Two latches, one on each side, keep a quadcopter's slide-in battery home; we need 120,000 a year. The battery weighs 82 g, must click in by itself, and comes out when both buttons are pressed with about 5 N each.

Datum: the latch's pin, 2.4 mm across and upright in the hull; x outward, y toward the tail, in mm. The battery's flank runs at x −2.5. Its groove is 1.35 deep, with a square shoulder at y −14.1 that moves toward the tail as the battery is pulled. A spring, 2.4 across, stands at y −11 between the latch and a seat at x 2.3. It's 3.7 long when fitted, and pushes with some 1.7 N, rising to 4.4 N.

The hull's inner wall is at x 2.3 and its outside at about 3.75, with a window from y 5.2 to 15.3 for the finger. A stop stands at x −0.96 from y 15.4 on. The height is 3.3 between ledge and cover. Grit gets in.

A rocker does the job in one piece: hook and spring in front of the pin, button behind it. Pressing the button inward swings the hook outward. Over 6.5° the hook's front moves 1.58 mm. Its rear corner, at y −12.6, moves 1.45 mm and clears the battery's flank by 0.5 mm. The button's middle is 10.1 mm from the pin, so the spring's 4.4 N at 11 mm needs about 4.8 N of finger.

The hook reaches 0.95 mm into the groove, with a square face toward the shoulder. That face lies inboard of the pin, so a pull on the battery turns the hook further in. Its other side is a long ramp, which the entering battery pushes aside.

A tail 16.4 mm behind the pin meets the wall at one end of the swing and the stop at the other. The button stands about 2 mm out of the hull and has five grooves for grip.

Acetal slides on the pin without grease. The flat 3 mm outline has no top or bottom, so one mould serves both sides.

The model, in CadQuery:

```python
"""Battery latch. A rocker about its pin: the hook and the spring's fork in front, the ribbed button and the tail that stops it behind."""

import cadquery as cq

PLAY = 0.1
LATCH_H = 3
LATCH_PIN = 2.4
LATCH_TAIL, LATCH_BUTTON, LATCH_HOOK, LATCH_TIP = 16.4, (5.8, 14.4), -13.8, -3.45  # from the pin; a pull on the pack draws the hook further in
LATCH_SPRING_Y = -11
LATCH_SPRING_X = -1.4

(front, rear), fork, half, out = LATCH_BUTTON, LATCH_SPRING_Y, 2.1, 5.7
latch = (
    cq.Workplane("XY")
    .polyline([
        (LATCH_TIP, LATCH_HOOK), (0.2, LATCH_HOOK), (0.2, fork - 1.35), (LATCH_SPRING_X, fork - 1.35), (LATCH_SPRING_X, fork + 1.35), (0.6, fork + 1.35), (half, -0.5),
        (half, front), (3.8, front), (out, front + 2.8), (out, rear), (2.25, rear), (2.25, LATCH_TAIL), (0.9, LATCH_TAIL), (0.9, rear + 0.2), (-0.6, rear + 0.2),
        (-half, 1.5), (-half, LATCH_HOOK + 4.9), (LATCH_TIP, LATCH_HOOK + 1.2),
    ])
    .close()
    .extrude(LATCH_H / 2, both=True)
)
pin_hole = cq.Workplane("XY").circle(LATCH_PIN / 2 + PLAY).extrude(LATCH_H, both=True)
window = cq.Workplane("XY").box(2.4, 4.4, 2 * LATCH_H).edges("|Z").fillet(0.5).translate((2.4, rear - 3.8, 0))
grooves = (
    cq.Workplane("XY")
    .center(out, rear - 2.9)
    .rarray(1, 1, 1, 5)
    .rect(0.6, 0.45)
    .extrude(LATCH_H, both=True)
)
latch = latch.cut(pin_hole).cut(window).cut(grooves)

result = latch
```
